The bed of a small printer is driven along a row of toothed track, and this piece fills a gap two studs (16 mm) long in that row. It stands on two studs, 4.8 mm across, 1.7 mm high and 8 mm apart; the driving pinion (8 teeth, module 1, 20°, root radius 2.85 mm) has its axis 9.0 mm above that seat, and the track on either side has a tooth every 3.2 mm with a tooth space centred on each joint. A skid slides along one side, its face 4.1 mm from the stud line, with a groove 2.3 mm deep and 2.5 mm high that starts at seat level, and under the groove two spring fingers whose tips end 0.2 mm below that level; the track must keep it from lifting, and take 18 N from the pinion. We need three a year, one as a spare.

The track's pitch puts five teeth on 16 mm, with half a space at each end, so the rhythm runs on across the joints. The body is 15.8 mm long to leave play. With the pinion's axis at 9.0 mm and its pitch radius 4 mm, the pitch line lies 5.0 mm over the seat. A 3.2 mm pitch is not quite module 1, so the flanks lean 22.7°, which gives the pinion's own base pitch. The tips stop 0.53 mm above the pitch line, 0.6 mm short of the pinion's root.

A flange 2 mm wide and 2 mm high runs along one side and reaches 1.8 mm into the skid's groove, 0.2 mm over the tips of its fingers, which holds the skid down.

For three pieces with fine teeth I print in resin, lying on the side so that no support touches teeth or sockets. The sockets are 5.1 mm wide, for glue. One is round and locates the piece; the other is 0.8 mm longer and takes up the print's error in length.

The model, in build123d:

```python
"""Short rack."""

import math
from build123d import *

PITCH = 8.0  # stud to stud
PLAY = 0.1  # on each side of an element
STUD_D = 4.8
SOCKET_H = 1.9
PRINT_PLAY = 0.3  # across a printed socket, stud or bore: more than the print strays, and filled by glue
SOCKET_SLOT = 0.8  # by which all sockets of a row but the first are longer than wide
UNIT = PITCH - 2 * PLAY  # width of the toothed bar
PRESSURE = 20
DEDENDUM = 1.15
RACK_PITCH = 3.2
RACK_ADDENDUM = 0.53
RACK_TOOTH = 1.62
RACK_FLANK = math.degrees(math.acos(math.pi * math.cos(math.radians(PRESSURE)) / RACK_PITCH))
RACK_LINE = 5.0
FLANGE_W = 2
FLANGE_H = 2
BASE = (Align.CENTER, Align.CENTER, Align.MIN)


def socket_row(first, *others):
    """Sockets along x. The first is round and sets the piece; the others are slots, which take up the print's error in length."""
    with BuildSketch(mode=Mode.PRIVATE) as row:
        with Locations((first, 0)):
            Circle((STUD_D + PRINT_PLAY) / 2)
        with Locations([(x, 0) for x in others]):
            SlotCenterToCenter(SOCKET_SLOT, STUD_D + PRINT_PLAY)
    return row.sketch


def centred(count, step):
    return [(k + 0.5 - count / 2) * step for k in range(count)]


def rack_teeth(places, line):
    """Teeth that point along +y, centred on the given x, with their pitch line at y = line."""
    root = RACK_TOOTH + 2 * DEDENDUM * math.tan(math.radians(RACK_FLANK))
    with BuildSketch(mode=Mode.PRIVATE) as teeth:
        with Locations([(x, line - DEDENDUM) for x in places]):
            Trapezoid(root, RACK_ADDENDUM + DEDENDUM, 90 - RACK_FLANK, align=(Align.CENTER, Align.MIN))
    return teeth.sketch


def toothed_bar(long, line):
    """Along x on z = 0, teeth up."""
    with BuildPart(mode=Mode.PRIVATE) as bar:
        Box(long * PITCH - 2 * PLAY, UNIT, line - DEDENDUM, align=BASE)
        teeth = rack_teeth(centred(int(long * PITCH / RACK_PITCH), RACK_PITCH), line)
        extrude(Plane.XZ * teeth, amount=UNIT / 2, both=True)
    return bar.part


long = 2
side = (FLANGE_W, FLANGE_H)
ramp = 0

with BuildPart() as bar:
    add(toothed_bar(long, RACK_LINE))
    with BuildSketch(Plane.XZ.offset(-UNIT / 2)):
        Trapezoid(long * PITCH - 2 * PLAY, side[1], 90 - ramp, align=(Align.CENTER, Align.MIN))
    extrude(amount=-side[0])
    extrude(socket_row(*centred(long, PITCH)), amount=SOCKET_H, mode=Mode.SUBTRACT)

result = bar.part
```
